This gear drives a robot's carriage up and down a fixed rack.

- Rack: module 3, 20° pressure angle, 29 wide, hardened teeth, straight. The distance to it is set at assembly.
- Shaft: spline DIN 5480 32 × 1.25 × 24, 35 long from its collar, with an M12 thread in its end for a screw and a washer, Ø38 × 8.
- The rack lies between 6 and 35 from the collar.
- The shaft turns at 200 rpm at most, and the carriage must reach 600 mm/s.
- Force at the teeth: 3.0 kN rated, 8.5 kN at the drive's limit, in both directions.
- It has to pass through an opening 112 square.
- It runs open in dusty air, greased by hand. 120 a year.

Speed fixes the size: 600 mm/s at 200 rpm needs a pitch diameter of at least 57 mm. Twenty teeth of module 3 give 60 mm, and 20 teeth are cut without undercut. The outside diameter is 66 mm.

The face is 36 mm, 1 mm longer than the spline, so collar and washer hold the gear between them. It covers the 29 mm rack with 6 mm over at the collar and 1 mm at the other end. Over 29 mm a tooth root sees 8,500 / (29 × 3 × 0.32) ≈ 305 MPa at the drive's limit and about 110 MPa at rated force. That, and the dust, call for hard teeth: C45, turned, broached, hobbed, induction-hardened and ground.

Between spline and tooth root 10 mm of steel remain. The teeth are thinned by 0.15 mm for backlash, and the bore has a lead-in at the collar's end.

The part in build123d (millimetres):

```python
"""Lift pinion. The washer lies against z = 0, the shaft's collar against the upper face, z = 36."""

import math
from build123d import *

LEAD_IN = 0.5


def polar(r, angle):
    return r * math.cos(math.radians(angle)), r * math.sin(math.radians(angle))


LIFT_MODULE = 3
LIFT_TEETH = 20
LIFT_FACE = 36
SPLINE_TEETH = 24
SPLINE_MODULE = 1.25
SPLINE_D = 32
SPLINE_HUB = (29.5, 32.25)
SPLINE_L, PINION_SINK_D = 36, 40
UP = (Align.CENTER, Align.CENTER, Align.MIN)


def top(z):
    return Plane.XY.offset(z)


def rods(z0, z1, points, d, mode=Mode.ADD):
    """Upright cylinders between two heights."""
    with Locations(*[(x, y, min(z0, z1)) for x, y in points]):
        Cylinder(d / 2, abs(z1 - z0), align=UP, mode=mode)


def bores(z0, z1, points, d):
    rods(z0, z1, points, d, Mode.SUBTRACT)


def seat(z, way, at, d, depth):
    """A bore with its lead-in, from height z, upward (1) or downward (-1)."""
    bores(z, z + way * depth, [at], d)
    with Locations(Plane((*at, z), z_dir=(0, 0, way))):
        Cone(d / 2 + LEAD_IN, d / 2, LEAD_IN, align=UP, mode=Mode.SUBTRACT)


def gear_outline(module, teeth, backlash=0.0, start=0.0):
    """Involute spur teeth of 20 degrees with the root that a hob leaves, the first on the ray at start."""
    pitch, pressure, nose = module * teeth / 2, math.radians(20), 0.25 * module
    base, tip, deep = pitch * math.cos(pressure), pitch + module, 1.25 * module - nose
    involute = lambda r: math.tan(a := math.acos(min(base / r, 1))) - a
    half = lambda r: math.degrees((math.pi * module / 2 - backlash) / (2 * pitch) + involute(pitch) - involute(r))
    land = math.pi * module / 4 + backlash / 2 - deep * math.tan(pressure) - nose / math.cos(pressure)
    side = []
    for lean in map(math.radians, (0, 25, 45, 58, 67)):
        x, y = deep * math.tan(lean) + nose * math.sin(lean), pitch - deep - nose * math.cos(lean)
        side.append((math.hypot(x, y), 180 / teeth - math.degrees(math.atan2(x, y) + (land - deep * math.tan(lean)) / pitch)))
    side += [(r, half(r)) for r in (side[-1][0] + (tip - side[-1][0]) * share for share in (0.2, 0.4, 0.7, 1))]
    side = side[::2] if teeth > 60 else side
    tooth = [(r, -a) for r, a in side] + [(tip, 0)] + side[::-1] + [(side[0][0], 180 / teeth)]
    points = [polar(r, start + 360 * k / teeth + a) for k in range(teeth) for r, a in tooth]
    return Face(Wire([Edge.make_three_point_arc(*(points[(k + i) % len(points)] for i in range(3))) for k in range(0, len(points), 2)]))


def spline_outline(root, tip, play):
    """The corners of a splined shaft's section, its teeth thinner by play."""
    half = lambda d: math.degrees((math.pi * SPLINE_MODULE / 2 - play + (SPLINE_D - 1.1 * SPLINE_MODULE - d) * math.tan(math.radians(30))) / d)
    tooth = [(root, -half(root)), (tip, -half(tip)), (tip, half(tip)), (root, half(root))]
    return [polar(d / 2, 360 * k / SPLINE_TEETH + a) for k in range(SPLINE_TEETH) for d, a in tooth]


def spline(diameters, play, z0, z1, mode=Mode.ADD):
    with BuildSketch(top(z0)) as section:
        Polygon(*spline_outline(*diameters, play), align=None)
    extrude(section.sketch, z1 - z0, mode=mode)


module = LIFT_MODULE
teeth = LIFT_TEETH
face = LIFT_FACE

with BuildPart() as piece:
    extrude(gear_outline(module, teeth, 0.05 * module), face, (0, 0, 1))
    spline(SPLINE_HUB, 0, 0, face, Mode.SUBTRACT)
    seat(face, -1, (0, 0), SPLINE_HUB[1], LEAD_IN + 1)
    if face > SPLINE_L:
        bores(0, face - SPLINE_L, [(0, 0)], PINION_SINK_D)

result = piece.part
```
